The front of a robot's cabinet is one large wall with a lit stripe that can be seen across the hall.

Datum: the middle of the opening's lower edge.

- Opening: 1330 x 485 mm, with a slot 1.7 mm wide and 7 mm deep on all four sides. The wall goes in from above before the top frame is fitted. Solid corner pieces without slots fill the two upper corners.
- Sawn frame lengths scatter by a few tenths of a millimetre.
- Light bar behind: 1200 mm long, three M4 threads at 426 mm pitch, 469 mm up.
- Diffuser behind: 1320 x 116 mm, centred 368 mm up, M5 screws 1296 mm apart.
- An earth stud is welded on 500 mm to the right, 30 mm up.
- Wiped with cleaning agents. 1000 a year.

The slot takes 1.5 mm sheet, and 304 stands the cleaning agents without paint that would thicken the edge. Everything on this wall is an outline or a hole, so one laser program makes it and nothing is bent.

The sheet laps 6.2 mm into each slot, which leaves 0.8 mm a side for the scatter of the frame. The two upper corners are notched by 7.2 mm to clear the solid corner pieces.

The stripe is 1192 x 18 mm, 329 mm up, within the diffuser's height. Cut as one slot it would leave two long loose edges, so eight slanted bridges, 4 mm wide, tie them together. The light bar's middle screw has a round hole and its outer two have 7 mm slots, so only the middle one locates it. The earth stud's place stays plain.

The part in OpenSCAD (millimetres):

```openscad
// Front panel, seen from outside. Heights (y) count from the hall's floor, 135 mm below the opening's lower edge; z points out of the cabinet.

$fn = 96;

CLEARANCE_4 = 4.5;
CLEARANCE_5 = 5.5;
CABINET = [1410, 300];
DECK = 660;
BAR = 40;
PANEL = 1.5;
SLOT = [1.7, 7];
BASE_LEVEL = 75;
BASE_PLATE = 20;
FLOOR = BASE_LEVEL + BASE_PLATE;
BAY = [CABINET[0] - 2 * BAR, CABINET[1] - 2 * BAR, DECK - BAR - FLOOR];
// both take up the scatter of the sawn profiles
PANEL_LAP = SLOT[1] - 0.8;
CORNER_ROOM = 1;
STRIPE = [1192, 18];
STRIPE_LEVEL = 464;
STRIPE_BRIDGES = [-578, -452, -292, -180, 60, 308, 452, 578];
LIGHT_LEVEL = 604;
LIGHT_SCREWS = 426;
LIGHT_SLOT = 7;
DIFFUSER_LEVEL = 503;
DIFFUSER_SCREWS = 1296;

// A panel for that opening: it laps into the slots, and is notched where a ball corner sits.
module panel_outline(left, right, low, high, notches = []) {
    difference() {
        translate([left - PANEL_LAP, low - PANEL_LAP])
            offset(r = 1) offset(delta = -1)
                square([right - left + 2 * PANEL_LAP, high - low + 2 * PANEL_LAP]);
        for (p = notches)
            translate([p[0] + (p[0] == right ? 1 : -1) * (PANEL_LAP - CORNER_ROOM),
                       p[1] + (p[1] == high ? 1 : -1) * (PANEL_LAP - CORNER_ROOM)])
                square(2 * PANEL_LAP, center = true);
    }
}

module side_outline() {
    half = BAY[0] / 2;
    top = DECK - BAR;
    panel_outline(-half, half, FLOOR + BAR, top, [[-half, top], [half, top]]);
}

module slot_overall(length, d) {
    hull()
        for (i = [-1, 1])
            translate([i * (length - d) / 2, 0])
                circle(d = d);
}

// the lit stripe, with slanted bridges
module stripe() {
    difference() {
        translate([0, STRIPE_LEVEL])
            square(STRIPE, center = true);
        for (x = STRIPE_BRIDGES)
            translate([x, STRIPE_LEVEL])
                rotate(40)
                    square([4, 2 * STRIPE[1]], center = true);
    }
}

module front_panel_holes() {
    translate([0, LIGHT_LEVEL])
        circle(d = CLEARANCE_4);
    // the light bar's outer screws sit in slots
    for (i = [-1, 1])
        translate([i * LIGHT_SCREWS, LIGHT_LEVEL])
            slot_overall(LIGHT_SLOT, CLEARANCE_4);
    for (i = [-1, 1])
        translate([i * DIFFUSER_SCREWS / 2, DIFFUSER_LEVEL])
            circle(d = CLEARANCE_5);
}

linear_extrude(height = PANEL)
    difference() {
        side_outline();
        stripe();
        front_panel_holes();
    }
```
